Inside a camera mast's round neck, a servo hangs with its output upward and turns the head above. The datum is that output's axis. The servo's case is 39.5 x 20 mm and reaches from x = -28.5 to 11; its ears rest on this part and have screw holes at x = 15.25 and -32.75, y = +-5. Three M4 posts stand 31 mm from the axis at 0, 120 and 240 degrees, with 8 mm spacers above the part and nuts below. A loose sleeve of 73 mm bore surrounds everything and needs centring. Three leads, together about 8 mm wide, come down on the -y side and move as the head turns. The servo stalls at 0.9 N m. Twenty are made a year.

At stall the three posts feel only 0.9 / (3 x 0.031) = 10 N each, so a 5 mm acetal disc is ample. Laser cutting gives the whole outline in one pass, and the plastic takes the servo's screws without nuts.

The disc is 72.4 mm across. With 0.3 mm all round it centres the sleeve and still lets it slide off. The window is 40.1 x 20.6 mm, which clears the servo's case by 0.3 mm a side, so the ears carry the servo and the case does not jam. Four holes are tapped M2.5 under the ears.

The leads need freedom more than they need a snug hole. Their slot is 14 mm wide and 23 mm long, and lies between window and rim with at least 4.7 mm of material on both sides. The thinnest spot is outside the far pair of ear screws, where just under 2 mm remains; the load there is small.

The model, in CadQuery:

```python
"""Pan ring."""

import math
import cadquery as cq

MID_PLATE = 5
CLEAR = {2: 2.4, 3: 3.4, 4: 4.5, 5: 5.5, 6: 6.6}
SLIP = 0.3
PAN_SERVO = dict(length=39.5, width=20, axis=11, below=27, above=10, ears=53, ear_t=2.5, spline=5.9)
PAN_EARS = [(x, y) for x in (15.25, -32.75) for y in (-5, 5)]  # standard servo pattern, 48 x 10
NECK_D = 76
NECK_WALL = 1.5
POST_R = 31
POST_ANGLES = (0, 120, 240)
RING_SLOT, RING_SLOT_D = ((0, -23), (9, -22)), 14


def polar(r, angle):
    """The point r along a direction."""
    return r * math.cos(math.radians(angle)), r * math.sin(math.radians(angle))


POSTS = [polar(POST_R, a) for a in POST_ANGLES]

(x0, y0), (x1, y1) = RING_SLOT
slot_length = math.dist(*RING_SLOT) + RING_SLOT_D
slot_angle = math.degrees(math.atan2(y1 - y0, x1 - x0))

ring = (
    cq.Workplane("XY")
    .circle(NECK_D / 2 - NECK_WALL - SLIP)
    .pushPoints([(PAN_SERVO["axis"] - PAN_SERVO["length"] / 2, 0)])
    .rect(PAN_SERVO["length"] + 2 * SLIP, PAN_SERVO["width"] + 2 * SLIP)
    .pushPoints(POSTS)
    .circle(CLEAR[4] / 2)
    .pushPoints([((x0 + x1) / 2, (y0 + y1) / 2)])
    .slot2D(slot_length, RING_SLOT_D, slot_angle)
    .pushPoints(PAN_EARS)
    .circle(2.5 / 2)
    .extrude(MID_PLATE)
)

result = ring
```
